The cables of a robot's turning column loop round its pedestal, and they need a guard that a fitter can take off while the column stands above. Measure from the column's axis and from the foot's deck, which is flat out to 434 mm radius. Eight cast lugs stand on the deck, the first 22.5° from the front and the rest every 45°. Their faces are 426.1 mm from the axis at 16 mm height and lean inward by 8.7°; each has an M6 thread there, square to the face. Inside, a cable tray reaches 400 mm radius at 155 mm height, and a moving clamp reaches 394 mm between 159 and 194 mm. The column's skirt turns 190 mm above the deck, out to 445 mm radius. The guard bears only knocks, in a factory at 10 to 55 °C. We need enough for 800 robots a year.

The skirt overhangs the guard, so nothing can lift off upward. I split it into two equal halves that draw off sideways, which makes 1,600 pieces a year from one drawing.

Following the lean of the lugs makes each half a piece of a cone. It unrolls into a flat ring sector, so it can be laser-cut from 1.52 mm DC01 sheet, rolled and powder-coated. No press tool is needed.

The lower edge stays 1 mm off the cast deck. The upper edge ends about 6 mm below the skirt. At the tray the cone's inside is 405 mm from the axis, which leaves 5 mm, and the clamp passes with about 6 mm. Each half spans 179.9°, so the seams stay open by 0.75 mm and the halves never fight each other. Four holes of 7.6 mm per half let the M6 screws find cast lugs that are a little out of place.

CAD program (CadQuery, mm):

```python
"""Base cover. One of two halves, which come off sideways from under the column.

Z is the column's axis and X points to the front; z = 0 is the foot's underside, 100 mm below its deck.
"""

import math
import cadquery as cq

CLEARANCE = {3: 3.4, 4: 4.5, 5: 5.5, 6: 6.6, 8: 9, 10: 11, 12: 13.5, 16: 17.5, 20: 22, 24: 25}


def polar(radius, angle):
    return radius * math.cos(math.radians(angle)), radius * math.sin(math.radians(angle))


FOOT_HEIGHT = 100
COVER_R, COVER_TOP_R, COVER_FOOT, COVER_TOP, COVER_T, COVER_SEAM = 430, 402, FOOT_HEIGHT + 1, 284, 1.52, 0.1  # the seam in degrees
COVER_LEAN = math.degrees(math.atan2(COVER_R - COVER_TOP_R, COVER_TOP - COVER_FOOT))
COVER_SCREW_Z = 116
COVER_ANGLES = [22.5 + 45 * k for k in range(8)]


def cover_inside(z):
    return COVER_R - COVER_T - (z - COVER_FOOT) * math.tan(math.radians(COVER_LEAN))


out, rise = polar(COVER_T, COVER_LEAN)
inside = [(cover_inside(z), z) for z in (COVER_FOOT, COVER_TOP)]
part = (
    cq.Workplane("XZ")
    .polyline([*inside, *[(r + out, z + rise) for r, z in inside[::-1]]])
    .close()
    .revolve(180 - COVER_SEAM, (0, 0, 0), (0, 1, 0))
    .rotate((0, 0, 0), (0, 0, 1), COVER_SEAM / 2)
)

# a screw hole, square to the leaning wall
c, s = polar(1, COVER_LEAN)
hole = (
    cq.Workplane(cq.Plane((cover_inside(COVER_SCREW_Z), 0, COVER_SCREW_Z), (0, 1, 0), (c, 0, s)))
    .workplane(offset=-1)
    .circle((CLEARANCE[6] + 1) / 2)
    .extrude(4)
)
for angle in COVER_ANGLES[:4]:
    part = part.cut(hole.rotate((0, 0, 0), (0, 0, 1), angle))

result = part
```
